Three identical dry housings a year protect the electronics of a vehicle that dives to 6,000 m, where the sea presses with 610 bar. Your part is the tube between the two end caps. We want 1.25 times that pressure without yield.

Measured from one end face:

- Each cap has a spigot 180 across and 25 long, with O-rings of 3.53 cord at 6 and 15 from the face.
- Each cap is drilled for six M8 screws on a 216 circle.
- Between the spigots lies an electronics rack 239 long. Its end ring is 177.4 across and must slide in from one end. Rubber pads on the rack's edges press on the bore to shed heat.
- The tube lies level, its axis 135 above a shelf. The saddles will be bored to suit.

Outside is sea water, and the frame is aluminium. The caps come off for service.

Spigots and rack add up to 25 + 239 + 25, so the tube is 290 long, with 1 mm to spare.

I turn it from thick titanium tube, grade 2: it doesn't corrode under O-rings, and this wall just does without a stronger grade. The outside is 250 across, which also leaves metal round the caps' screws. The seats are the weakest section, at 180 bore: √3 x 76.3 x 125² / (125² - 90²) = 274 MPa at 1.25 times pressure, against a yield of 275. The margin ends there.

Between the seats the bore is 178. The rack's ring slides through it with 0.3 mm all round, and only 28 mm at each end has to be finished to H7. Each seat is bored together with its face, so that cap and bore stay square. To lead the O-rings in, each mouth is a cone at 20 degrees to the axis, 182 across at the face and 2.7 long. The rings stand about 0.7 proud of the spigot, and a chamfer at 45 degrees can nip them; 15 to 20 is usual. The cone's inner edge is bevelled by 0.5 and polished round; that ends 3.2 from the face, short of the first O-ring, at 6.

Six M8 threads in each end are 17 deep; the local stress round them is to be tested.

The model, in build123d:

```python
"""Housing tube."""

import math
from build123d import *

HOUSING_R = 125
SEAT_BORE_R = 90
TUBE_L = 290
CAP_T = 35
SPIGOT_L = 25
PITCH = {3: 0.5, 4: 0.7, 5: 0.8, 6: 1, 8: 1.25, 10: 1.5, 12: 1.75, 16: 2, 20: 2.5, 24: 3}
TAP_DRILL = {3: 2.5, 4: 3.3, 5: 4.2, 6: 5, 8: 6.8, 10: 8.5, 12: 10.2, 16: 14, 20: 17.5, 24: 21}
UP, DOWN, AFT, FORE, PORT, STARBOARD = (Vector(v) for v in ((0, 0, 1), (0, 0, -1), (0, 1, 0), (0, -1, 0), (1, 0, 0), (-1, 0, 0)))


def at(x, y, z, way=UP):
    return Plane((x, y, z), z_dir=way).location


def circle_of(count, radius, z, way=UP, start=0):
    return [at(radius * cosd(a), radius * sind(a), z, way) for a in (start + 360 * k / count for k in range(count))]


def sind(a):
    return math.sin(math.radians(a))


def cosd(a):
    return math.cos(math.radians(a))


def sunk_by(places, depth):
    return [p * Pos(0, 0, -depth) for p in places]


def half_section(profile):
    """A turned piece's section through (radius, z) corners; a third number chamfers the corner."""
    points = []
    for k, (r, z, *edge) in enumerate(profile):
        here = Vector(r, 0, z)
        neighbours = (Vector(p[0], 0, p[1]) for p in (profile[k - 1], profile[(k + 1) % len(profile)]))
        points += [here + (n - here).normalized() * edge[0] for n in neighbours] if edge else [here]
    return Face(Wire.make_polygon(points))


def turned(profile):
    return Solid.revolve(half_section(profile), 360, Axis.Z)


def tapped(m, depth, core_to=None):
    core, end = TAP_DRILL[m] / 2, core_to or depth + 3 * PITCH[m]
    return turned([(0, 0), (m / 2, 0), (m / 2, -depth), (core, -depth), (core, -end), (0, -end - 0.6 * core)])


def cut(tool, places, frame=Location()):
    """Cuts a hole at each place; frame is where the piece in hand stands among these places."""
    if places:
        with Locations(*[frame.inverse() * p for p in places]):
            add(tool, mode=Mode.SUBTRACT)


CAP_SCREWS = circle_of(6, 108, -CAP_T, DOWN)
REAR_CAP = Pos(0, 0, TUBE_L) * Rot(0, 180, 0)


def placed(frame, places):
    return [frame * p for p in places]


seat, bore_r = SPIGOT_L + 3, SEAT_BORE_R - 1
mouth, mouth_r = 2.7, SEAT_BORE_R + 1  # a cone at 20 degrees leads the O-rings in; its inner edge is polished round
with BuildPart() as tube:
    revolve(half_section([(mouth_r, 0), (HOUSING_R, 0, 1), (HOUSING_R, TUBE_L, 1), (mouth_r, TUBE_L), (SEAT_BORE_R, TUBE_L - mouth, 0.5), (SEAT_BORE_R, TUBE_L - seat), (bore_r, TUBE_L - seat),
                          (bore_r, seat), (SEAT_BORE_R, seat), (SEAT_BORE_R, mouth, 0.5)]), Axis.Z)
    cut(tapped(8, 17), sunk_by(CAP_SCREWS + placed(REAR_CAP, CAP_SCREWS), CAP_T))

result = tube.part
```
